Each drive wheel of a mobile robot moves 15 mm up and 15 mm down on a slider with two linear ball bushings, 12 mm in bore and 57 long; this part is what one bushing runs on, and 4,000 are used a year. Taking the top of the 5 mm bottom plate as zero, it is located below in a reamed 9 mm hole and above in a recess 12.3 mm wide whose floor is at 160 mm. An M6 screw pulls on it from each end, the lower one through a thick washer under the plate. The wheel presses up with as much as 230 N, 48.5 mm to the side, shared by two.

Balls running on steel need a hard, ground surface, so I buy 12 mm h6 shafting that is already hardened and ground, and machine only its ends.

The lower end is turned down to a spigot of 8.97 mm for the reamed hole. It is 3 mm long in a 5 mm plate, so the screw and washer pull the shoulder tight on the plate and don't bottom on the spigot. The upper end keeps its full diameter, enters the recess and stops at 160 mm. Both ends are tapped M6, 14 deep; in the spigot that leaves a wall of 1.5 mm.

The wheel's tilting moment is 230 × 48.5 = 11.2 N m. Even if half of it bent one shaft where it is tapped, above the spigot, the stress would be 5,580 / 159 = 35 MPa. A 0.5 mm chamfer at the top leads the shaft into its recess. The bare steel is oiled.

The part in FreeCAD (millimetres):

```python
"""Guide. Hardened and ground shafting, 12 h6; its spigot stands in a reamed hole of the bottom plate."""

import FreeCAD as App
import Part
from FreeCAD import Vector

PITCH = {3: 0.5, 4: 0.7, 5: 0.8, 6: 1, 10: 1.5}
PLATE_Z = 75
PLATE_T = 5
DECK_Z = 253
FLOOR = PLATE_Z + PLATE_T
TAP_DEPTH = 14
GUIDE_D = 12
SPIGOT_D = 9
SPIGOT_L = 3
UPPER_BLOCK_H = 16
GUIDE_PILOT = 3
BLOCK_Z = DECK_Z - UPPER_BLOCK_H
GUIDE_L = BLOCK_Z + GUIDE_PILOT - FLOOR


def turned(points):
    """A profile of (radius, height), revolved about the upright."""
    outline = Part.makePolygon([Vector(r, 0, z) for r, z in [*points, points[0]]])
    return Part.Face(outline).revolve(Vector(0, 0, 0), Vector(0, 0, 1), 360)


def tapped(size, z, way, depth=TAP_DEPTH):
    """Blind tapped hole from the face at z, with the drill's run-out and point."""
    core, drilled = (size - PITCH[size]) / 2, depth + 3 * PITCH[size]
    return turned([(r, z + way * h) for r, h in [(0, 0), (size / 2, 0), (size / 2, depth), (core, depth), (core, drilled), (0, drilled + 0.6 * core)]])


SPIGOT_TURNED_D = SPIGOT_D - 0.03

r, foot = GUIDE_D / 2, SPIGOT_TURNED_D / 2
part = turned([(0, -SPIGOT_L), (foot - 0.4, -SPIGOT_L), (foot, 0.4 - SPIGOT_L), (foot, 0), (r - 0.3, 0), (r, 0.3), (r, GUIDE_L - 0.5), (r - 0.5, GUIDE_L), (0, GUIDE_L)])
part = part.cut(tapped(6, -SPIGOT_L, 1))
part = part.cut(tapped(6, GUIDE_L, -1))

result = part
Part.show(result)
```
